Each front lift motor of a drone sits in a pod on a round boom ahead of the wing. Between pod and wing the boom needs a smooth covering. Distances are from the motor's axis back along the boom, heights from the boom's axis.

- Boom: tube 22 mm across, straight, glued to the part.
- Rear end: meets a round collar on the wing, 23.8 mm across, 389 mm behind the motor.
- Front end: butts against the pod 176 mm behind the motor. The pod there is 45 mm wide, from 16 mm under the axis to a flat top 15.5 mm over it.
- Outside to run on from both neighbours without a step.
- No structural load: the boom carries the rotor. Air pressure and handling only.
- It goes on over the boom's free front end.
- 80 a year, the same for port and starboard.

The section changes from a circle to a broad shape with a flat top within 213 mm, and nothing but air loads it. That suits a print in PA12, with no tool for either end shape.

A bore of 22.2 mm leaves 0.1 mm of glue all round the boom. At the wing's collar the shell thins to 0.8 mm, which keeps the step out of the airflow. Over the slender rear part I leave it solid between bore and outside, because there is little to save.

Where it widens toward the pod, it is hollowed to a wall of 1.4 mm. A web about 3 mm thick stays at the front face. It centres that end on the boom and gives a flat face against the pod. The hollow opens into the bore, so loose powder can be shaken out. The shape is symmetric, so one part fits both booms.

CAD program (CadQuery, mm):

```python
"""Front fairing. Runs the pod out into the boom. Parted from it to fit the printer"""

import math
import cadquery as cq

BOND = 0.1  # glue line
WING = [(0, 325, -200, 313, 283, 3, 7.5, 30), (36, 312, -200, 312.5, 283, 3.5, 8.5, 30), (55, 293, -200, 311.5, 283.5, 6, 13, 31),
        (70, 275, -198, 307.5, 284.5, 7.5, 18, 31), (100, 246, -194, 304, 287, 8, 21, 27), (132, 224, -189, 304, 290, 8, 22, 24),
        (178, 205, -184, 308, 295, 8, 21.5, 22), (240, 190, -177, 314, 301, 8, 20.5, 20.5), (330, 172, -168, 322.5, 310.5, 8, 19, 19),
        (447, 155, -158, 333, 323, 7.5, 17.2, 17.2), (830, 101, -141, 368.5, 361.5, 5.8, 13.3, 13.3), (1115, 60, -132, 395, 391, 4.6, 10.5, 10.5),
        (1367, 23, -131, 419, 417, 3.6, 8.5, 8.5), (1510, -9, -138, 437, 435, 2.8, 7.2, 7.2), (1590, -38, -149, 453, 451, 2.3, 6.3, 6.3),
        (1660, -73, -164, 472, 470, 1.8, 5.4, 5.4), (1730, -121, -185, 496, 495, 1.2, 4.3, 4.3), (1800, -179, -212, 525, 525, 0.6, 3, 3)]
BOOM_Y = 426
BOOM_Z = 324
BOOM_D = 22
FRONT_ROTOR_X = 549
DECK = 15.5
FRONT_POD = [(-394, 11.9, 312.1, 335.9, 2), (-330, 12.2, 311.8, 336.4, 2.1), (-245, 15.5, 311, 338.5, 2.8), (-176, 22.5, 308, 340.5, 3.8), (-85, 35, 301, 341.5, 4), (-20, 41.5, 297, 341.5, 4),
             (20, 39.5, 297, 341.5, 4), (40, 32, 299, 341.2, 3.7), (52, 22.5, 304, 340, 3.2), (59, 11.5, 312, 334.5, 2.3), (61, 4, 319, 328, 2)]
POD_SEAM = -176
POD_WALL = 1.4


def faired(rows):
    """A function that runs smoothly through the rows without overshoot, and straight on past the ends."""
    at, values = [r[0] for r in rows], [r[1:] for r in rows]
    steps = [b - a for a, b in zip(at, at[1:])]
    rates = [[(v - u) / h for u, v in zip(a, b)] for a, b, h in zip(values, values[1:], steps)]
    inner = [[3 * (g + h) / ((g + 2 * h) / p + (2 * g + h) / q) if p * q > 0 else 0 for p, q in zip(a, b)] for a, b, g, h in zip(rates, rates[1:], steps, steps[1:])]
    slopes = [rates[0], *inner, rates[-1]]

    def row(s):
        if not at[0] < s < at[-1]:
            k = -1 if s >= at[-1] else 0
            return [v + p * (s - at[k]) for v, p in zip(values[k], slopes[k])]
        k = sum(a <= s for a in at) - 1
        t, h = (s - at[k]) / steps[k], steps[k]
        return [(1 + 2 * t) * (1 - t) ** 2 * a + t * (1 - t) ** 2 * h * p + t * t * (3 - 2 * t) * b + t * t * (t - 1) * h * q for a, b, p, q in zip(values[k], values[k + 1], slopes[k], slopes[k + 1])]
    return row


wing_row = faired([*((-y, *row) for y, *row in WING[:0:-1]), *WING])


def oval(x, angle, half, low, mid, high, full_low, full_high):
    """A point of a full oval across x, at an angle from its lowest point toward +y."""
    s, c = math.sin(angle), -math.cos(angle)
    n, h = (full_high, high - mid) if c > 0 else (full_low, mid - low)
    r = (abs(s) ** n + abs(c) ** n) ** (-1 / n)
    return cq.Vector(x, half * r * s, mid + h * r * c)


def pod_body(rows, start, end, wall=0.0):
    """A pod along x about the boom's axis, or the room inside it."""
    row = faired(rows)
    run = [start]
    while run[-1] < end:
        run.append(run[-1] + min(18, 0.9 + 0.28 * (rows[-1][0] - run[-1])))
    stations = [start + (s - start) * (end - start) / (run[-1] - start) for s in run]

    def ring(s):
        half, low, high, full = row(s)
        lean = [wall * math.hypot(1, b - a) for a, b in zip(row(s - 0.5), row(s + 0.5))]
        points = [oval(s, 2 * math.pi * k / 32, half - lean[0], low + lean[1] - BOOM_Z, 0, high - lean[2] - BOOM_Z, 1 + full / 2, full) for k in range(32)]
        return cq.Wire.assembleEdges([cq.Edge.makeSpline(points, periodic=True, parameters=list(range(33)))])
    return cq.Workplane(obj=cq.Solid.makeLoft([ring(s) for s in stations]))


def block(x0, x1, y0, y1, z0, z1):
    return cq.Workplane("XY", origin=(x0, y0, z0)).box(x1 - x0, y1 - y0, z1 - z0, centered=False)


FAIRING_X = wing_row(BOOM_Y - 12)[0] + 0.5


def along_x(d, s0, s1):
    return cq.Workplane("YZ", origin=(s0, 0, 0)).circle(d / 2).extrude(s1 - s0)


room = pod_body(FRONT_POD, -250, POD_SEAM - 3, POD_WALL).intersect(block(-500, 0, -60, 60, -40, DECK - POD_WALL))

cone = (
    pod_body(FRONT_POD, FAIRING_X - FRONT_ROTOR_X, POD_SEAM - BOND)
    .cut(block(-500, 0, -60, 60, DECK, 30))
    .cut(along_x(BOOM_D + 2 * BOND, -500, 0))
    .cut(room)
)

result = cone
```
